This cover closes the rear of a round mobile robot, 450 mm across. Heights are from the floor, radii from the robot's axis.
- It fills the arc 55 degrees to each side of the rear middle, from a skirt ending at 115 to a deck (radius 220) whose top is at 262.
- At each end it is screwed to a flat steel upright, 218.5 from the axis, with M3 threads 5.5 from the seam at heights 134 and 214. A strip 20.6 wide, with a round top at 231, hides the screws; its feet need a seat 221 from the axis. On the seam its two hooks, 6 wide, pass into slots in the upright, 5 high, at heights 150 and 198, and a lug at its foot, 2.6 wide, reaches in to radius 219 below height 118.
- Two charging strips, 80 x 10 with round ends, pass through at heights 113.5 and 135.5. Their faces lie at radius 229 and must stand proud.
- It carries an infrared pane, 37 x 43 x 1.5, at 195.5, and clears a charging socket, 11.6 x 9.6, at 240.
- It comes off straight backwards.
- 1,000 a year, indoors.

Ledges, pockets and a visible outer face, a thousand times a year, call for injection-moulded ABS with a 3 mm wall. The mould opens straight backwards. At 55 degrees from the middle the wall still has 35 degrees of draft. The strips' beds and the screw holes point 55 degrees off that opening and would lock in it, so a slide at each end forms them, drawn square to the upright.

At each seam a 2.5 mm ledge fills the room between the upright at 218.5 and the strip's seat at 221, and takes the screws. The top edge thickens inward to 0.4 mm from the deck's rim.

Round the charging strips the wall swells by 2 mm, so their faces stand 2 mm proud of it. The slots leave 0.7 mm all round. The lower one crosses the joint with the skirt, so this cover has only its upper part.

A flat 1.4 mm deep is about 50 mm wide on this radius, enough for the 37 mm pane. The pane's pocket keeps a 3 mm rim for bonding, and the wall is thickened behind it. The gate sits on a small lug inside the lower edge, 20 degrees to one side, clear of the swelling.

The model, in FreeCAD:

```python
"""Rear shell."""

import math
import FreeCAD as App
import Part
from FreeCAD import Vector

PLATE_T = 3
CLEAR = {3: 3.4, 4: 4.5, 5: 5.5, 6: 6.6}  # ISO 273, medium
RADIUS, HEIGHT, WALL = 225, 317, 3
SKIRT_TOP = 115
DECK_TOP = 262
GAP = 0.2  # over the skirt, and from each seam to the cover's end
EDGE_DRAFT = 0.06
SHELL_Z = SKIRT_TOP + GAP
END_HALF = 55  # degrees from the middle of the front or rear cover to its seams
STRIP_W, STRIP_TOP, STRIP_T = 20.6, 231, 2
RECESS_W = STRIP_W + 4 * GAP
LEDGE_R, LEDGE_T, LEDGE_SLOPE = 221, 2.5, 58  # screw ledge under each strip
BED_FILLET, LEDGE_FILLET = WALL / 2, 1.5 * WALL  # in the strip's bed, and where the ledge runs into the wall
FEED_LUG = (11, 3, 1.8)  # takes a shell's gate, inside the skirt: width of its root, reach, height
REAR_FEED_TURN, FEED_FLANK = 20, 30  # degrees: the rear lug lies beside the contact pad, and its flanks still draw from the mould
LEDGE_SCREW_X, LEDGE_SCREW_Z = 5.5, (134, 214)
HOOK_Z = (150, 198)
HOOK_NOTCH = (7.4, 7)
LEDGE_NOTCH_Z = (SHELL_Z, *HOOK_Z)  # for the lug at the strip's foot and for its hooks
PANE_T, PANE_LAP = 1.5, 3
JACK_Z, JACK_W, JACK_H = 240, 11.6, 9.6
IR_Z, IR_W, IR_H, IR_BOW, IR_CORNER = 195.5, 37, 43, 3, 7
IR_FLAT, IR_RAMP = 1.4, 4
PAD_Z, PAD_W, PAD_H, PAD_CORNER, PAD_RISE, PAD_EDGE, PAD_BLEND = 126, 107, 56, 18, 2, 8, 6
CONTACT_Z = (113.5, 135.5)
CONTACT_L = 80
CONTACT_W = 10
CONTACT_PLAY = 0.7
DECK_R = 220
DECK_Z = DECK_TOP - PLATE_T
UPRIGHT_R = LEDGE_R - LEDGE_T
ORIGIN, UP = Vector(0, 0, 0), Vector(0, 0, 1)


def polygon(points):
    """Face with straight sides."""
    return Part.Face(Part.makePolygon(points + points[:1]))


def rounded_rectangle(width, height, corner, y, z):
    """Upright outline round (0, y, z)."""
    a, b = width / 2, height / 2
    s = corner * (1 - math.sqrt(0.5))
    edges = []
    for way in (1, -1):
        def p(u, v):
            return Vector(way * u, y, z + way * v)
        edges += [
            Part.LineSegment(p(a, corner - b), p(a, b - corner)).toShape(),
            Part.Arc(p(a, b - corner), p(a - s, b - s), p(a - corner, b)).toShape(),
            Part.LineSegment(p(a - corner, b), p(corner - a, b)).toShape(),
            Part.Arc(p(corner - a, b), p(s - a, b - s), p(-a, b - corner)).toShape(),
        ]
    return Part.Wire(edges)


def slot(length, width, y, z):
    """Upright outline with round ends."""
    r = width / 2
    a = length / 2 - r
    return Part.Wire([
        Part.LineSegment(Vector(-a, y, z - r), Vector(a, y, z - r)).toShape(),
        Part.Arc(Vector(a, y, z - r), Vector(a + r, y, z), Vector(a, y, z + r)).toShape(),
        Part.LineSegment(Vector(a, y, z + r), Vector(-a, y, z + r)).toShape(),
        Part.Arc(Vector(-a, y, z + r), Vector(-a - r, y, z), Vector(-a, y, z - r)).toShape(),
    ])


def arch(width, y, bottom=SHELL_Z):
    """Outline of a seam strip, or of what lies round it."""
    spring = STRIP_TOP - STRIP_W / 2
    r = width / 2
    points = [Vector(-r, y, spring), Vector(-r, y, bottom), Vector(r, y, bottom), Vector(r, y, spring)]
    top = Part.Arc(points[3], Vector(0, y, spring + r), points[0]).toShape()
    return Part.Wire(Part.makePolygon(points).Edges + [top])


def sector(half):
    """The room between a cover's two seams."""
    reach = 2 * RADIUS
    side = reach * math.tan(math.radians(half))
    tip = -GAP / math.sin(math.radians(half))
    wedge = polygon([Vector(0, tip, 0), Vector(-side, tip - reach, 0), Vector(side, tip - reach, 0)])
    return wedge.extrude(Vector(0, 0, HEIGHT))


def seam_ledge(bottom):
    slope_h = RADIUS - STRIP_T - UPRIGHT_R
    root_w = RECESS_W + 2 * slope_h * math.tan(math.radians(LEDGE_SLOPE))
    return Part.makeLoft([
        arch(RECESS_W, -UPRIGHT_R, bottom),
        arch(root_w, -UPRIGHT_R - slope_h, bottom),
    ], True, True)


def seam_recess():
    """The strip's bed with its screw holes and notches."""
    bed = Part.Face(arch(RECESS_W, -LEDGE_R)).extrude(Vector(0, -2 * WALL, 0))
    rim = [e for e in bed.Edges
           if abs(e.CenterOfMass.y + LEDGE_R) < 0.01 and e.CenterOfMass.z > SHELL_Z + 1]
    bed = bed.makeFillet(BED_FILLET, rim)
    cuts = [Part.makeCylinder(CLEAR[3] / 2, LEDGE_T, Vector(way * LEDGE_SCREW_X, -UPRIGHT_R, z), Vector(0, -1, 0))
            for way in (1, -1) for z in LEDGE_SCREW_Z]
    w, h = HOOK_NOTCH
    cuts += [Part.makeBox(w, LEDGE_T, h, Vector(-w / 2, -LEDGE_R, z - h / 2)) for z in LEDGE_NOTCH_Z]
    return bed.multiFuse(cuts).removeSplitter()


def shell_blank(half):
    inside, lip, draft = RADIUS - WALL, DECK_R + 2 * GAP, 0.15
    seams = [way * half for way in (1, -1)]
    # wall and ledges start too low and are then cut off level
    foot = SHELL_Z - 2 * WALL
    profile = polygon([
        Vector(0, inside, foot),
        Vector(0, RADIUS, foot),
        Vector(0, RADIUS, DECK_TOP),
        Vector(0, lip, DECK_TOP - draft),
        Vector(0, lip, DECK_Z + 3 * draft),
        Vector(0, inside, DECK_Z),
    ])
    shell = profile.revolve(ORIGIN, UP, 360)
    ledge = seam_ledge(SHELL_Z - WALL)
    shell = shell.multiFuse([ledge.rotated(ORIGIN, UP, turn) for turn in seams])
    shell = shell.cut(Part.makeBox(4 * RADIUS, 4 * RADIUS, SHELL_Z, Vector(-2 * RADIUS, -2 * RADIUS, 0)))
    # where the ledges run into the inside of the wall
    roots = [e for e in shell.Edges
             if e.CenterOfMass.y < -1
             and SHELL_Z + WALL < e.CenterOfMass.z < DECK_Z
             and all(abs(math.hypot(v.X, v.Y) - inside) < 0.001 for v in e.Vertexes)]
    shell = shell.makeFillet(LEDGE_FILLET, roots)
    # draft of the lower edge
    edge = polygon([
        Vector(0, RADIUS - 3 * WALL, SHELL_Z),
        Vector(0, RADIUS, SHELL_Z),
        Vector(0, RADIUS - 3 * WALL, SHELL_Z + 3 * EDGE_DRAFT),
    ])
    shell = shell.cut(edge.revolve(ORIGIN, UP, 360))
    recess = seam_recess()
    for turn in seams:
        shell = shell.cut(recess.rotated(ORIGIN, UP, turn))
    return shell.common(sector(half)).removeSplitter()


def feed_lug(bottom, turn=0):
    """The gate's vestige hangs free under this lug behind the lower edge."""
    width, reach, height = FEED_LUG
    tip = WALL - RADIUS + reach
    depth = reach + WALL / 2
    root_x = width / 2
    tip_x = root_x - depth * math.tan(math.radians(FEED_FLANK))
    lug = polygon([
        Vector(-root_x, tip - depth, bottom),
        Vector(root_x, tip - depth, bottom),
        Vector(tip_x, tip, bottom),
        Vector(-tip_x, tip, bottom),
    ])
    return lug.extrude(Vector(0, 0, height)).rotated(ORIGIN, UP, turn)


def cushion(y, grow=0):
    """Outline of the docking window."""
    a, b = IR_W / 2 + grow, IR_H / 2 + grow
    corner = IR_CORNER + grow
    bow_r = (a ** 2 + IR_BOW ** 2) / (2 * IR_BOW)
    bow_z = b - bow_r
    # centre of the corner's arc, and the angle at which it meets the bow
    cx = a - corner
    cz = bow_z + math.sqrt((bow_r - corner) ** 2 - cx ** 2)
    angle = math.atan2(cz - bow_z, cx)
    mx, mz = cx + corner * math.cos(angle / 2), cz + corner * math.sin(angle / 2)
    tx, tz = cx + corner * math.cos(angle), cz + corner * math.sin(angle)
    edges = []
    for way in (1, -1):
        def p(u, v):
            return Vector(way * u, y, IR_Z + way * v)
        edges += [
            Part.LineSegment(p(a, -cz), p(a, cz)).toShape(),
            Part.Arc(p(a, cz), p(mx, mz), p(tx, tz)).toShape(),
            Part.Arc(p(tx, tz), p(0, b), p(-tx, tz)).toShape(),
            Part.Arc(p(-tx, tz), p(-mx, mz), p(-a, cz)).toShape(),
        ]
    return Part.Wire(edges)


def rear_flat():
    """What the docking window's flat and pocket take off the drum."""
    y = IR_FLAT - RADIUS
    flat = polygon([
        Vector(-IR_W, y, IR_Z - IR_H / 2 - 1),
        Vector(-IR_W, y, IR_Z + IR_H / 2 + 1),
        Vector(-IR_W, y - 2 * IR_FLAT, IR_Z + IR_H / 2 + 2 * IR_RAMP),
        Vector(-IR_W, y - 2 * IR_FLAT, IR_Z - IR_H / 2 - 2 * IR_RAMP),
    ]).extrude(Vector(2 * IR_W, 0, 0))
    pocket = Part.Face(cushion(y, GAP)).extrude(Vector(0, PANE_T, 0))
    return flat.fuse(pocket)


def contact_pad(inset=0):
    """The swelling round the charging strips, or the same that much smaller all round."""
    outline = rounded_rectangle(PAD_W - 2 * inset, PAD_H - 2 * inset, PAD_CORNER - inset, 30 - RADIUS, PAD_Z)
    pad = Part.Face(outline).extrude(Vector(0, -40, 0))
    pad = pad.common(Part.makeCylinder(RADIUS + PAD_RISE - inset, HEIGHT))
    front = min(pad.Faces, key=lambda f: f.CenterOfMass.y)
    return pad.makeFillet(PAD_EDGE - inset, front.Edges)


def emboss_contact_pad(shell):
    swelling = Part.makeCylinder(RADIUS, HEIGHT).fuse(contact_pad()).removeSplitter()
    drum = max(swelling.Faces, key=lambda f: f.Area)
    foot = [e for e in drum.Edges if e.CenterOfMass.y < -RADIUS / 2]
    swelling = swelling.makeFillet(PAD_BLEND, foot)
    w, h = PAD_W + PAD_BLEND, PAD_H + PAD_BLEND
    swelling = swelling.common(Part.makeBox(w, RADIUS, h, Vector(-w / 2, -1.5 * RADIUS, PAD_Z - h / 2)))
    swelling = swelling.cut(Part.makeCylinder(RADIUS - WALL / 2, HEIGHT))
    shell = shell.fuse(swelling).removeSplitter()
    shell = shell.cut(contact_pad(WALL))
    for z in CONTACT_Z:
        outline = slot(CONTACT_L + 2 * CONTACT_PLAY, CONTACT_W + 2 * CONTACT_PLAY, 0, z)
        shell = shell.cut(Part.Face(outline).extrude(Vector(0, -2 * RADIUS, 0)))
    return shell


shell = shell_blank(END_HALF)

# keeps the wall behind the flat
back_y = IR_FLAT + WALL - RADIUS
backing = Part.makeLoft([
    rounded_rectangle(IR_W + 12, IR_H + 6, IR_CORNER, back_y, IR_Z),
    rounded_rectangle(IR_W + 12 + 4, IR_H + 6 + 4, IR_CORNER + 2, back_y - 2, IR_Z),
], True, True)
shell = shell.fuse(backing).removeSplitter()
shell = shell.cut(rear_flat())
shell = emboss_contact_pad(shell)

# docking window and jack
for outline in (cushion(0, -PANE_LAP), rounded_rectangle(JACK_W + 1, JACK_H + 1, 0.8, 0, JACK_Z)):
    shell = shell.cut(Part.Face(outline).extrude(Vector(0, -2 * RADIUS, 0)))

# nothing reaches below the lower edge
shell = shell.cut(Part.makeBox(2 * RADIUS, 2 * RADIUS, SHELL_Z, Vector(-RADIUS, -2 * RADIUS, 0)))
shell = shell.fuse(feed_lug(SHELL_Z, REAR_FEED_TURN)).removeSplitter()

result = shell
Part.show(result)
```
